Cover a robot's upper arm and elbow, so that visitors see a smooth limb and fingers stay out. Heights are from the elbow's axis.

- Arm tube: 50 mm fore and aft, 40 wide, running down to 28 below the axis. M3 threads in its back face at 90 and 165 above.
- Forearm fork: two ears, 3 thick and 30 wide, centred 23.5 either side of the middle. They swing from straight down to 90° forward.
- End caps: 86 mm discs seated 42 either side of the middle. They plug into an 80 mm mouth and hook behind an edge 9 mm in.
- Encoder: centred on the elbow's axis, facing inward to a magnet in the forearm's pin. It is screwed on from outside, its inner face 33 mm left of the middle, with two fixing holes 66 apart, fore and aft.
- Shoulder cap: its mouth, about 91 mm inside, ends at 188 above; tuck under it.

The cover carries only touch and the encoder. It slides on from below. Two per robot make 40 a year.

Slots, ribs, bosses and an undercut for the cap hooks all meet in one thin shell. Powder-printed PA12 makes them in one piece without tools, with a 2 mm general wall.

The elbow is a barrel 86 mm across and 84 long. The limb above it grows from 60 × 72 mm to about 86 × 82, and ends 194 mm above the axis, 6 mm inside the shoulder cap.

The fork enters through two slots 5.4 mm wide, which leave 1.2 mm on each side of an ear. They run about 30° past the ears' centre at both ends of travel, so 7° stays open and the ears never reach a slot's end. Ribs inside stiffen the slot edges.

Each barrel end has an 80 mm mouth 9 mm deep, then opens to 82, which gives the caps their catch. Two lugs hold the encoder. Two 11 mm bosses reach the tube's back face, with sunk M3 heads.

CAD program (CadQuery, mm):

```python
"""Upper sleeve. Z = 0 is the shoulder's axis, 240 mm above the elbow's; -X is the front and -Y the left."""

import math
import cadquery as cq

UPPER_ARM = 240
LEFT, RIGHT = -1, 1
SIDES = (LEFT, RIGHT)
ELBOW_RANGE = (0, 90)
SLEEVE_WALL = 2
UPPER_SLEEVE = ((-222, -30, 30, 36, 2.6), (-195, -33, 33, 37, 2.6), (-160, -39, 39, 39, 2.4), (-100, -43, 43, 41, 2.3), (-46, -42, 42, 41, 2.3))
BARREL_R, BARREL_L, ELBOW_CAP_T = 43, 92, 4
BARREL_MOUTH_R, BARREL_MOUTH_L = 40, 9
CLEAR = {2.5: 2.9, 3: 3.4, 4: 4.5, 5: 5.5, 6: 6.6, 8: 9}
TAPPING_PILOT = 2.3
UPPER_BONE = (50, 40)
FORE_BONE = (30, 50)
FORE_T = 3
UPPER_BONE_BACK = UPPER_BONE[0] / 2
FORE_BONE_BACK, FORE_BONE_HALF = (size / 2 for size in FORE_BONE)
FORK_IN = FORE_BONE_HALF - FORE_T
ELBOW_ENCODER_AT = 33
ELBOW_ENCODER_PITCH = 66
ELBOW_LUG = (10, 6.5)
UPPER_SCREWS = (-75, -150)
SEAT_T = 4
FORK_PLAY = 1.2


def running_sums(values):
    """The sums of the first 0, 1, 2... values."""
    sums = [0]
    for value in values:
        sums.append(sums[-1] + value)
    return sums


def last_reached(marks, value):
    """The index of the last of the rising marks that value reaches."""
    return sum(mark <= value for mark in marks) - 1


def profile_of(rows):
    """The sizes at a fraction of the way along rows, on curves that pass through them and never overshoot; and fractions that crowd where they turn."""
    steps = [math.hypot(b[0] - a[0], max(abs(v - u) for u, v in zip(a[1:5], b[1:5]))) for a, b in zip(rows, rows[1:])]
    rates = [[(v - u) / h for u, v in zip(a, b)] for a, b, h in zip(rows, rows[1:], steps)]
    slopes = [rates[0], *([2 * p * q / (p + q) if p * q > 0 else 0 for p, q in zip(a, b)] for a, b in zip(rates, rates[1:])), rates[-1]]
    run = running_sums(steps)

    def sizes(fraction):
        k = min(max(last_reached(run, fraction * run[-1]), 0), len(steps) - 1)
        t, h = (fraction * run[-1] - run[k]) / steps[k], steps[k]
        return [(1 + 2 * t) * (1 - t) ** 2 * a + t * (1 - t) ** 2 * h * p + t * t * (3 - 2 * t) * b + t * t * (t - 1) * h * q
                for a, b, p, q in zip(rows[k], rows[k + 1], slopes[k], slopes[k + 1])]

    fine = [k / 400 for k in range(401)]
    spacing = [min(h / 2.5 + 0.25 * max(a - f * run[-1], f * run[-1] - a - h, 0) for a, h in zip(run, steps)) for f in fine]
    count = running_sums(run[-1] / 400 / s for s in spacing[1:])
    total = round(count[-1])
    marks = [(last_reached(count, c := count[-1] * k / total), c) for k in range(1, total)]
    return sizes, [0, *((i + (c - count[i]) / (count[i + 1] - count[i])) / 400 for i, c in marks), 1]


def oval_point(x0, x1, y0, y1, fullness, angle):
    """A point of the full oval that fills x0..x1 and y0..y1."""
    c, s = math.cos(angle), math.sin(angle)
    r = (abs(c) ** fullness + abs(s) ** fullness) ** (-1 / fullness)
    return (x0 + x1) / 2 + r * c * (x1 - x0) / 2, (y0 + y1) / 2 + r * s * (y1 - y0) / 2


def sculpt(rows, wall=0.0, ends=(0, 0), points=36):
    """A smooth solid through rows along Z, or the body that lies wall inside it; ends shift its two end faces."""
    rows = [(*r[:3], -r[3], r[3], r[4]) for r in rows]
    sizes, marks = profile_of(rows)

    def outside(f, angle):
        z, *box, n = sizes(f)
        return cq.Vector(*oval_point(*box, n, angle), z)

    def normal(f, angle):
        return (outside(f, angle + 0.01) - outside(f, angle - 0.01)).cross(outside(f + 0.002, angle) - outside(f - 0.002, angle)).normalized()

    angles = [math.tau * k / points for k in range(points)]
    wires = []
    for f in marks:
        ring = [outside(f, a) - normal(f, a) * wall if wall else outside(f, a) for a in angles]
        if f in (0, 1):
            ring = [cq.Vector(p.x, p.y, sizes(f)[0] + ends[int(f)]) for p in ring]
        elif not all(rows[0][0] + ends[0] + 0.1 < p.z < rows[-1][0] + ends[1] - 0.1 for p in ring):
            continue
        edge = cq.Edge.makeSpline(ring, periodic=True, parameters=list(range(points + 1)))
        wires.append(cq.Wire.assembleEdges([edge]))
    return cq.Workplane(obj=cq.Solid.makeLoft(wires))


def elbow(y):
    """The workplane about the elbow's axis at y, which faces left."""
    return cq.Workplane("XZ", origin=(0, y, -UPPER_ARM))


def upper_seats(x):
    """The upper screws' centres at x from the bone's back, on a workplane that faces back."""
    return cq.Workplane("YZ", origin=(UPPER_BONE_BACK + x, 0, 0)).pushPoints([(0, z) for z in UPPER_SCREWS])


def fan(start, end, radius):
    """The corners of the face that covers radius from one turn of the forearm to another, for a sketch about the elbow."""
    turns = [math.radians(-90 - t) for t in (end, (start + end) / 2, start)]
    return [(0, 0), *((1.5 * radius * math.cos(t), 1.5 * radius * math.sin(t)) for t in turns)]


rib_r = BARREL_R - 4
half, margin = BARREL_L / 2 - ELBOW_CAP_T, math.degrees(math.asin(FORE_BONE_BACK / rib_r)) + 7
start, end = ELBOW_RANGE[0] - margin, ELBOW_RANGE[1] + margin
inner = half - BARREL_MOUTH_L

part = (
    sculpt(UPPER_SLEEVE)
    .union(elbow(half).circle(BARREL_R).extrude(2 * half))
    .cut(sculpt(UPPER_SLEEVE, SLEEVE_WALL, (-1, 1)))
    .cut(elbow(half).circle(BARREL_MOUTH_R).extrude(2 * half))
    .cut(elbow(inner).circle(BARREL_R - SLEEVE_WALL).extrude(2 * inner))
)

for s in SIDES:  # the forearm's fork runs in two ribbed slots, whose ends it never reaches
    y = s * (FORK_IN + FORE_T / 2)
    slot = FORE_T / 2 + FORK_PLAY
    rib = slot + 1.5
    ribs = (
        elbow(y + rib).circle(BARREL_R - 1).circle(rib_r).extrude(2 * rib)
        .intersect(elbow(y + rib).polyline(fan(start - 12, end + 12, BARREL_R)).close().extrude(2 * rib))
    )
    part = part.union(ribs).cut(elbow(y + slot).polyline(fan(start, end, BARREL_R)).close().extrude(2 * slot))

# two lugs carry the encoder
width, depth = ELBOW_LUG
lugs = (
    elbow(depth - ELBOW_ENCODER_AT)
    .rarray(ELBOW_ENCODER_PITCH + width, 1, 2, 1)
    .rect(2 * width, width)
    .extrude(depth)
    .edges("|Y")
    .fillet(width / 2 - 0.5)
    .intersect(elbow(half).circle(BARREL_R - SLEEVE_WALL / 2).extrude(2 * half))
)
pilots = (
    elbow(depth - ELBOW_ENCODER_AT)
    .rarray(ELBOW_ENCODER_PITCH, 1, 2, 1)
    .circle(TAPPING_PILOT / 2)
    .extrude(depth)
)
part = part.union(lugs).cut(pilots)

# bosses from the back wall in to the channel, for sunk screws
bosses = upper_seats(0).circle(11 / 2).extrude(40).intersect(sculpt(UPPER_SLEEVE, 1))
part = (
    part.union(bosses)
    .cut(upper_seats(-1).circle(CLEAR[3] / 2).extrude(11))
    .cut(upper_seats(SEAT_T).circle(6.5 / 2).extrude(45 - SEAT_T))
)

result = part
```
